Background: this plate joins a robot's reach beam to the turning block under it, and carries a cable tray beside the beam. Datum: swing axis, x to the rear.
- Block below: M6 threads at x = -54 and 78, y = ±56; 6 mm dowels at (-54, -32) and (78, 32).
- Beam above, 64 mm wide: M6 threads at x = -145, -85, 55, 110 and 155, y = ±23.5; 6 mm dowels at (-115, -23.5) and (130, -23.5).
- Tray: 58 mm wide, centred on y = 119, level with the beam's seat. A cable chain ends in it, with M4 threads at x = -135, y = 107 and 131.
- Cables leave the block at y = 66, x = ±13, and rise into the tray.
- It also takes an M6 screw from below at (83, 0), a 6 mm setting pin at (55, 55) and two M4 earth terminals.
- A carriage passes 1.5 mm above the beam's seat.
- Load: 250 N m tilt; 304 N m swing, and up to 630 in a crash at the end of the swing.
- Yearly need: 300.

The screws come from both sides, in the order of assembly. Ten M6 screws from below hold the saddle to the beam on the bench. Four from above, at y = ±56 and so clear of the beam, then fix the pair to the block. Tilt pulls each of these with about 250 / 0.132 / 2 = 950 N.

With 1.5 mm under the carriage, no head may stand out. The heads are sunk 6.5 mm, and a 12 mm plate leaves 5.5 mm under them.

Two ears, each 55 mm long, reach out to y = 148 and carry the tray. Between them the plate is cut back to y = 66, which gives the cables their way up.

It is milled from 6061-T6 plate. All dowel holes and dowel slots are cut in one set-up, so the beam's direction follows from the block's. One dowel of each pair locates, and the other stands in a slot.

The model, in FreeCAD:

```python
"""Saddle."""

import FreeCAD as App
import Part
from FreeCAD import Vector

UP = Vector(0, 0, 1)
DOWN = Vector(0, 0, -1)
REAR = Vector(1, 0, 0)
SIDES = (-1, 1)
CLEAR = {3: 3.4, 4: 4.5, 5: 5.5, 6: 6.6, 8: 9, 10: 11}
RECESS = {3: 6, 4: 8, 5: 9.5, 6: 11, 8: 14.5}  # counterbore across
SINK = {3: 3.4, 4: 4.4, 5: 5.4, 6: 6.5, 8: 8.5}  # counterbore deep
DOWEL = 6
SLOT_ROOM, SLOT_PLAY = 2, 0.02  # the second dowel of a pair stands in a slot that is so much longer and wider
CHAIN_END = 15
CHAIN_SCREW = 12
FINGER_SCREW = (83, 0)
SWING_ZERO = (55, 55)  # a 6 mm pin through saddle and hub block into the column's cap sets the swing's zero
SADDLE_W = 132
CORNER = 6
BLOCK_SCREWS = [(x, side * 56) for x in (-54, 78) for side in SIDES]
BLOCK_DOWELS = [(-54, -32), (78, 32)]
SADDLE_X, SADDLE_T, SADDLE_NOSE = (-175, 170), 12, 30
EAR_L, EAR_Y = 55, 148  # ears for the chain tray
BEAM_SCREWS = [(x, side * 23.5) for x in (-145, -85, 55, 110, 155) for side in SIDES]
BEAM_DOWELS = [(-115, -23.5), (130, 23.5)]
CHAIN_Y = 119
CHAIN_ENDS = (-120, 135)
CHAIN_LANE = 7
TRAY_SCREWS = [(x, CHAIN_Y) for x in (128, 158)]
SADDLE_EARTH, TRAY_EARTH = ((x, CHAIN_Y + 2 * CHAIN_LANE) for x in (128, 143))  # the wire that comes, under the saddle's ear, and the one that goes on, in the tray


def at_z(z, points):
    return [Vector(x, y, z) for x, y in points]


def slab(xs, ys, zs):
    return Part.makeBox(xs[1] - xs[0], ys[1] - ys[0], zs[1] - zs[0], Vector(xs[0], ys[0], zs[0]))


def upright_edges(shape, x):
    return [
        e for e in shape.Edges
        if e.BoundBox.ZLength > 1 and abs(e.CenterOfMass.x - x) < 0.01
    ]


def drilled(points, way, d, depth):
    return [Part.makeCylinder(d / 2, depth, p, way * -1) for p in points]


def counterbored(points, way, m, length):
    holes = drilled(points, way, CLEAR[m], length)
    recesses = drilled(points, way, RECESS[m], SINK[m])
    return [hole.fuse(recess) for hole, recess in zip(holes, recesses)]


def slotted(point, along, length, width, depth):
    """A slot down from the point, with its length along the given direction."""
    r = width / 2
    a = length / 2 - r
    wire = Part.Wire([
        Part.LineSegment(Vector(-a, -r, 0), Vector(a, -r, 0)).toShape(),
        Part.Arc(Vector(a, -r, 0), Vector(a + r, 0, 0), Vector(a, r, 0)).toShape(),
        Part.LineSegment(Vector(a, r, 0), Vector(-a, r, 0)).toShape(),
        Part.Arc(Vector(-a, r, 0), Vector(-a - r, 0, 0), Vector(-a, -r, 0)).toShape(),
    ])
    slot = Part.Face(wire).extrude(DOWN * depth)
    return slot.transformed(App.Placement(point, App.Rotation(REAR, along)).toMatrix())


def hole_and_slot(points, d, depth):
    """For each pair of dowels: a hole for the first, which locates, and a slot for the second, which points at the hole and only sets the direction."""
    tools = []
    for hole, slot in zip(points[::2], points[1::2]):
        tools += drilled([hole], UP, d, depth)
        tools.append(slotted(slot, slot - hole, d + SLOT_ROOM, d + SLOT_PLAY, depth))
    return tools


def chain_screws(y, along):
    return [(y + side * CHAIN_SCREW, along) for side in SIDES]


CHAIN_FIXED = [(x, y) for y, x in chain_screws(CHAIN_Y, CHAIN_ENDS[0] - CHAIN_END)]

saddle = slab(SADDLE_X, (-SADDLE_W / 2, EAR_Y), (0, SADDLE_T))
saddle = saddle.makeFillet(SADDLE_NOSE, upright_edges(saddle, SADDLE_X[0]))
saddle = saddle.makeFillet(CORNER, upright_edges(saddle, SADDLE_X[1]))

gap_x = (SADDLE_X[0] + EAR_L, SADDLE_X[1] - EAR_L)
gap = slab(gap_x, (SADDLE_W / 2, 2 * EAR_Y - SADDLE_W / 2), (0, SADDLE_T))
gap = gap.makeFillet(12, upright_edges(gap, gap_x[0]) + upright_edges(gap, gap_x[1]))
saddle = saddle.cut(gap)

holes = counterbored(at_z(SADDLE_T, BLOCK_SCREWS), UP, 6, SADDLE_T)
holes += counterbored(at_z(0, BEAM_SCREWS), DOWN, 6, SADDLE_T)
holes += counterbored(at_z(0, CHAIN_FIXED), DOWN, 4, SADDLE_T)
holes += hole_and_slot(at_z(SADDLE_T, BLOCK_DOWELS + BEAM_DOWELS), DOWEL, SADDLE_T)
holes += drilled(at_z(SADDLE_T, TRAY_SCREWS + [TRAY_EARTH, SADDLE_EARTH]), UP, 4, SADDLE_T)  # M4
holes += drilled(at_z(SADDLE_T, [FINGER_SCREW]), UP, 6, SADDLE_T)  # M6
holes += drilled(at_z(SADDLE_T, [SWING_ZERO]), UP, CLEAR[6], SADDLE_T)

result = saddle.cut(holes)
Part.show(result)
```
